Two supports are needed, one on each side of a rocking screw jack on a camera crane. Each holds a flanged plain bush, 14 mm outside and 9 mm long under its flange, with its axis level and 100 mm above a flat table. The bush's flange rests on the support's inner face, 40.2 mm from the jack's middle. Between the supports hangs the jack's drive, 78 mm wide and reaching to within 4 mm of the table, so nothing may stand inward of those faces. The table offers M8 threads 68.2 mm from the jack's middle, 18 mm ahead of and behind the bush's axis. Each support carries up to 1.6 kN, within 6° of straight down.

The load points almost straight down, so I want an upright wall right under the bush and a foot that only holds it in place. An aluminium angle gives both without welding. It is sawn to 60 mm length, its legs are sawn down to 115 and 45 mm from a larger stock section, such as 120 × 80 × 10, and its holes are drilled and reamed in a jig.

The foot turns outward, because the drive fills the space between the two walls. It is 45 mm wide, and its two 9 mm holes lie 28 mm from the inner face, over the table's threads.

The wall is 10 mm thick, so the 9 mm bush is backed over its whole length. The pressure in the reamed 14 mm hole is 1,600/(14 × 9), about 13 MPa. The wall ends 15 mm above the axis, which leaves 8 mm of metal over the bush. The piece is symmetrical about the bush, so the same bracket serves both sides.

The part in OpenSCAD (millimetres):

```openscad
// Jack bracket. y is up and x points outward, away from the jack; the origin lies on the table, at the inner face, under the bush's axis.

$fn = 96;

DECK_Z = 155;
RING_H = 25;
TABLE_T = 15;
TABLE_Z = DECK_Z + RING_H + TABLE_T;
JACK_Z = 295;
ANGLE_H = 115;
ANGLE_FOOT = 45;
ANGLE_T = 10;
ANGLE_L = 60;
ANGLE_SCREW = [18, 28];
CLEAR_8 = 9;
SIDES = [-1, 1];
eps = 0.01;

// A cutter along +z that overlaps both faces.
module drilled(d, depth) {
    translate([0, 0, -eps])
        cylinder(d = d, h = depth + 2 * eps);
}

module bracket() {
    difference() {
        translate([0, 0, -ANGLE_L / 2])
            linear_extrude(height = ANGLE_L)
                polygon([
                    [0, 0],
                    [ANGLE_FOOT, 0],
                    [ANGLE_FOOT, ANGLE_T],
                    [ANGLE_T, ANGLE_T],
                    [ANGLE_T, ANGLE_H],
                    [0, ANGLE_H]
                ]);

        // for a flanged bush
        translate([0, JACK_Z - TABLE_Z, 0])
            rotate([0, 90, 0])
                drilled(14, ANGLE_T);

        for (side = SIDES)
            translate([ANGLE_SCREW[1], 0, side * ANGLE_SCREW[0]])
                rotate([-90, 0, 0])
                    drilled(CLEAR_8, ANGLE_T);
    }
}

bracket();
```
